When an installer lifts our tap-off box onto busbar trunking, something must line it up before any contact touches. That is this part, on the front wall of the box.

Datum: the outer face of the box's back, at the middle of its width; heights are positive toward the trunking. The trunking seats at +4.2 mm. Its casing is 160 mm wide from 24 mm behind that seat onward. The first contact touches 17.6 mm before the box is home.

The front wall is 198 mm wide, with fixing points at x ±92, height -7.5, and x 0, height -57.5. A cover is screwed on through this part with M5 at x ±45, height -13.5, and x 0, height -42. A sliding shield runs against its front face. An insulating rib, 138.5 mm wide, hangs over the wall's top edge down to -2.3. The lid's skirt begins at -79.5.

A knock may put the whole weight, 62 N, on one tip from any side. Indoor use; 4,000 a year.

Two prongs must reach past the seat, straddle 160 mm and survive a knock. I cut them in one piece with the mounting plate, from S355 by laser, then zinc plate it.

The prongs are 162 mm apart, 1 mm clear on each side, and stand 60 mm above the back. They meet the wide part of the casing 60 - 4.2 - 24 = 31.8 mm before the box seats, well ahead of the first contact at 17.6 mm. Their tips are rounded 5.5 mm to find the casing.

Each prong is 16 mm wide and 2.5 mm thick. With 62 N across the flat at 65.5 mm, its root sees 62 x 65.5 / (16 x 2.5² / 6) = 244 MPa, against 355. A 2 mm plate would see 381 MPa and bend.

Between the prongs the edge lies at -5.5 mm, 3.2 mm below the insulating rib. A lip 168 mm wide is folded forward along the bottom.

CAD program (OpenSCAD, mm):

```openscad
// Guide plate, upright as on the box with its prongs up.
// z = 0 is the lid's face; the brief's datum, the outer face of the back, lies at z = 99.5.
// y = 0 is the outer face of the front wall, and -y points forward.

$fn = 96;

PLATE = 2.5;
RIVET_HOLE = 4.1;
M5_HOLE = 5.5;
GUIDE_RIVETS = [[-92, 92], [0, 42], [92, 92]];
GUIDE_W = 194;
PRONG_GAP = 162;
PRONG_Z = 159.5;
GUIDE_Z = 94;
LIP_Z = 30;
LIP_W = 168;
LIP_Y = -16;
BOSS_X = 45;
BOSS_Z = 86;
LOW_BOSS_Z = 57.5;
COVER_SCREWS = [[-BOSS_X, BOSS_Z], [0, LOW_BOSS_Z], [BOSS_X, BOSS_Z]];
PRONG_R = 5.5;
GAP_R = 2;
LIP_R = 10;
eps = 1;

bend_z = LIP_Z + 2 * PLATE;

function mirrored(half) =
    concat(half, [for (i = [len(half) - 1:-1:0]) [-half[i][0], half[i][1]]]);

// Quarter arc about c, from angle a to angle b.
function arc(c, r, a, b) =
    let (n = $fn / 4)
    [for (i = [0:n]) let (t = a + (b - a) * i / n) c + r * [cos(t), sin(t)]];

module web() {
    difference() {
        polygon(mirrored(concat(
            [[LIP_W / 2, bend_z], [GUIDE_W / 2, bend_z + 10]],
            arc([GUIDE_W / 2 - PRONG_R, PRONG_Z - PRONG_R], PRONG_R, 0, 90),
            arc([PRONG_GAP / 2 + PRONG_R, PRONG_Z - PRONG_R], PRONG_R, 90, 180),
            arc([PRONG_GAP / 2 - GAP_R, GUIDE_Z + GAP_R], GAP_R, 0, -90)
        )));
        for (p = GUIDE_RIVETS) translate(p) circle(d = RIVET_HOLE);
        for (p = COVER_SCREWS) translate(p) circle(d = M5_HOLE);
    }
}

// Section of the bent strip, with inside radius PLATE.
module bent() {
    centre = [-2 * PLATE, bend_z];
    polygon(concat(
        [[0, bend_z + 1]],
        arc(centre, 2 * PLATE, 0, -90),
        [[LIP_Y, LIP_Z], [LIP_Y, LIP_Z + PLATE]],
        arc(centre, PLATE, -90, 0),
        [[-PLATE, bend_z + 1]]
    ));
}

// Outline of the lip from above, with its front corners rounded.
module lip_outline() {
    polygon(mirrored(concat(
        [[LIP_W / 2 , eps]],
        arc([LIP_W / 2 - LIP_R, LIP_Y + LIP_R], LIP_R, 0, -90)
    )));
}

module guide() {
    union() {
        rotate([90, 0, 0]) linear_extrude(PLATE) web();
        intersection() {
            rotate([90, 0, 90]) linear_extrude(LIP_W, center = true) bent();
            translate([0, 0, LIP_Z - eps])
                linear_extrude(bend_z + 1 - LIP_Z + 2 * eps) lip_outline();
        }
    }
}

guide();
```
